Pulled by the fingers 133 mm below its pivot, this lever of a one-handed clamp presses a 6 x 16 mm pin rearward against two steel plates with up to 3 kN, through a swing of 17°. From the centre of the 10 mm pivot pin, the push pin lies 18 mm below and 0.5 mm ahead, and a 20 x 5 mm bar runs through with its centre line 45 mm below. Bosses of 16 mm diameter round the pivot leave 11.6 mm between them, the housing is 26 mm wide inside but only 19 mm at the push pin, one stop stands 32.5 mm ahead of the pivot and another, the handle's root, 20.2 mm behind it, and at the end of the swing the lever has to swallow the handle's 4 mm thick web. It must be light and cheap at 100,000 a year, and survive 1,000 squeezes at full load.

With the bar between hand and pivot, the lever becomes a fork that straddles the bar and closes above it in a head. One moulding in PA6-GF30 does this, with a single slide from the rear for the fork's slot and the finger channel.

The head is 18.4 mm wide and beds the push pin over its whole length, at 3,000 / (6 × 16) = 31 MPa. The pin stands about 1.6 mm proud of the head to meet the plates. The eye is 11 mm wide, to fit between the bosses. The pivot carries 3,000 − 405 = 2,600 N, or 24 MPa on the eye.

Below, the lever is a channel 22 mm wide with 3.5 mm cheeks, open to the rear for the web, and rounded at the front for the fingers. Each cheek has two small countersunk holes.

The eye is the weak spot. Its life is estimated at about 1,000 full squeezes, which a test must confirm.

The part in CadQuery (millimetres):

```python
"""Trigger. The origin lies on the bar's centre line, 181 mm ahead of the pivot and 45 mm below it; x runs rearward and y up."""

import math

import cadquery as cq

DRAFT = 1
RIB_DRAFT = 0.6
WALL = 3.5
SLIP = 0.1
RUN = 0.2
SIDE_PLAY = 0.3
BAR_T = 5
POCKET_EDGE = 0.5
TRIGGER_STOP_X = 148.5
ROOT_X = 201.2
PUSH_PIN = (180.5, 27)
PIN_D = 6
TRIGGER = [(TRIGGER_STOP_X, -31), (149, -54, 35), (139, -73, 15), (140.5, -103, 55), (122.5, -128), (146.5, -134.5, 3),
           (155.5, -128, 5), (168, -79, 15), (165.5, -60, 45), (176, -40, 20), (178, -34, 1.5), (170, -31.5, 3)]
TRIGGER_Z, TRIGGER_ROUND, TRIGGER_EDGE, TOE_X = 11, 5, 0.8, 123.5
CHANNEL = [(152.1, -41), (152.5, -55, 38), (143, -74, 12), (144, -104.5, 58), (122, -136), (195, -140), (195, -40)]
THROAT, THROAT_W = [(166.6, -24), (164.5, -35.5, 2), (152.2, -36), (152.5, -45), (195, -45), (195, -24)], 11.5  # the cheeks are thicker where they join the fork
CHEEK_HOLES, CHEEK_HOLE_D, CHEEK_SINK_D = [(162, -44), (160, -81.5)], 2.5, 4.4
PIVOT = (181, 45)
PIVOT_D = 10
PIVOT_BOSS_D = 16
FORK = [(149.4, -25), (TRIGGER_STOP_X, -28), (TRIGGER_STOP_X, -32), (172.5, -32.7), (166.2, -27.3, 7), (165.8, -13.5, 15), (181.8, 23, 3), (182, 33.5, 1.1),
        (192.4, 35.3, 11.3), (192.4, 56.3, 11.3), (175.2, 56.3, 11), (155, 27, 25), (153.8, 14, 30), (149.5, -8, 20)]
FORK_POCKET, FORK_Z = [(153.7, -33, 2), (160.5, -33, 2), (161.3, -12.5, 19), (174, 16.5, 1.5), (158.5, 16.5, 1.5), (153.9, -8, 16)], 7.3
FORK_SLOT = [(145, -13), (153, -13), (152.5, -38), (195, -38), (195, 20.3), (145, 19.7)]
HEAD_RAMP, HEAD_Z = (3, 15), 9.2  # the fork narrows between these two y
EYE, EYE_D, EYE_Z = (181.5, 44), 16.5, 5.5  # the pivot's hub is thickest toward the push pin
HEAD_POCKET, HEAD_WEB = [(157.3, 22.7, 1.5), (174.7, 22.7, 0.8), (173.5, 29.8, 5), (180.4, 36.2), (180.4, 41), (175, 47), (172.6, 47)], 5.6


def strip(x0, x1, y0, y1):
    """A rectangular outline."""
    return [(x0, y0), (x1, y0), (x1, y1), (x0, y1)]


def outline(points, z=0, inset=0):
    """The wire of an outline at z. An anticlockwise outline is drawn in by the inset."""
    corners = []
    for i, (x, y, *r) in enumerate(points):
        p = cq.Vector(x, y)
        a = (p - cq.Vector(*points[i - 1][:2])).normalized()
        b = (cq.Vector(*points[(i + 1) % len(points)][:2]) - p).normalized()
        turn = math.atan2(a.cross(b).z, a.dot(b))
        p = p + (b - a) * (inset / math.sin(turn))
        if r:
            radius = r[0] - inset * math.copysign(1, turn)
            reach = radius * abs(math.tan(turn / 2))
            middle = p + (b - a).normalized() * (radius / math.cos(turn / 2) - radius)
            corners.append([p - a * reach, middle, p + b * reach])
        else:
            corners.append([p])

    last = corners[-1][-1]
    path = cq.Workplane("XY", origin=(0, 0, z)).moveTo(last.x, last.y)
    for start, *arc in corners:
        path = path.lineTo(start.x, start.y)
        if arc:
            path = path.threePointArc(*[(p.x, p.y) for p in arc])
    return path.wire()


def inset_at(z, way):
    """How far the draft has drawn a side in at z. The sizes hold at z = 0."""
    return way * z * math.tan(math.radians(DRAFT))


def slab(points, z0, z1, edge=0):
    """An outline, drawn from z0 to z1. It narrows that way by the draft, and its last edge is rounded."""
    way = 1 if z1 > z0 else -1
    wires = [outline(points, z, inset_at(z, way)).val() for z in (z0, z1)]
    solid = cq.Workplane(obj=cq.Solid.makeLoft(wires, True))
    if edge:
        solid = solid.faces(">Z" if way > 0 else "<Z").edges().fillet(edge)
    return solid


def boss(centre, d, z0, z1):
    """A round slab."""
    way = 1 if z1 > z0 else -1
    r0, r1 = (d / 2 - inset_at(z, way) for z in (z0, z1))
    return cq.Workplane(obj=cq.Solid.makeCone(r0, r1, abs(z1 - z0), cq.Vector(*centre, z0), cq.Vector(0, 0, way)))


def bore(centre, d, z):
    """A straight hole or peg, from -z to z."""
    return cq.Workplane("XY").pushPoints([centre]).circle(d / 2).extrude(z, both=True)


def wedge(x, w, h, x0, x1):
    """A core along the bar, w by h at x, that narrows from x0 to x1."""
    way = 1 if x1 > x0 else -1
    h0, h1 = (h / 2 - way * (end - x) * math.tan(math.radians(RIB_DRAFT)) for end in (x0, x1))
    return cq.Workplane("XZ").polyline([(x0, -h0), (x1, -h1), (x1, h1), (x0, h0)]).close().extrude(w / 2, both=True)


# the trigger's grip, rounded more in front than at the rear
trigger = slab(TRIGGER, 0, TRIGGER_Z)
trigger = trigger.faces().filter(lambda face: face.normalAt().x < -0.7).edges(">Z").fillet(TRIGGER_ROUND)
trigger = (
    trigger.faces()
    .filter(lambda face: -0.5 < face.normalAt().x and abs(face.normalAt().z) < 0.1)
    .edges(">Z")
    .fillet(TRIGGER_EDGE)
)

# the fork and its pockets
trigger = (
    trigger.union(slab(FORK, 0, TRIGGER_Z))
    .cut(slab(FORK_POCKET, TRIGGER_Z, FORK_Z, POCKET_EDGE))
    .cut(slab(HEAD_POCKET, TRIGGER_Z, HEAD_WEB / 2, POCKET_EDGE))
    .cut(boss(PIVOT, PIVOT_BOSS_D + 1, TRIGGER_Z, EYE_Z))
    .cut(slab(strip(TOE_X - 5, TOE_X, -135, -120), TRIGGER_Z, 0))
    .union(boss(EYE, EYE_D, 0, EYE_Z))
)
ramp = (
    cq.Workplane("YZ")
    .polyline([(HEAD_RAMP[0], TRIGGER_Z), (HEAD_RAMP[1], HEAD_Z), (60, HEAD_Z), (60, TRIGGER_Z)])
    .close()
    .extrude(ROOT_X)
)
trigger = (
    trigger.cut(ramp)
    .copyWorkplane(cq.Workplane("XY", origin=(0, 0, TRIGGER_Z)))
    .pushPoints(CHEEK_HOLES)
    .cskHole(CHEEK_HOLE_D, CHEEK_SINK_D, 90)
    .mirror("XY", union=True)
)

# The channel that swallows the handle's web, and the fork's slot for the bar. Both widen toward the rear.
for shape, width in ((CHANNEL, 2 * (TRIGGER_Z - WALL)), (THROAT, THROAT_W), (FORK_SLOT, BAR_T + 2 * SIDE_PLAY)):
    core = outline(shape).extrude(TRIGGER_Z, both=True).intersect(wedge(TRIGGER_STOP_X, 300, width, 200, 115))
    trigger = trigger.cut(core)

trigger = trigger.cut(bore(PIVOT, PIVOT_D + RUN, HEAD_Z)).cut(bore(PUSH_PIN, PIN_D + SLIP, HEAD_Z))

result = trigger
```
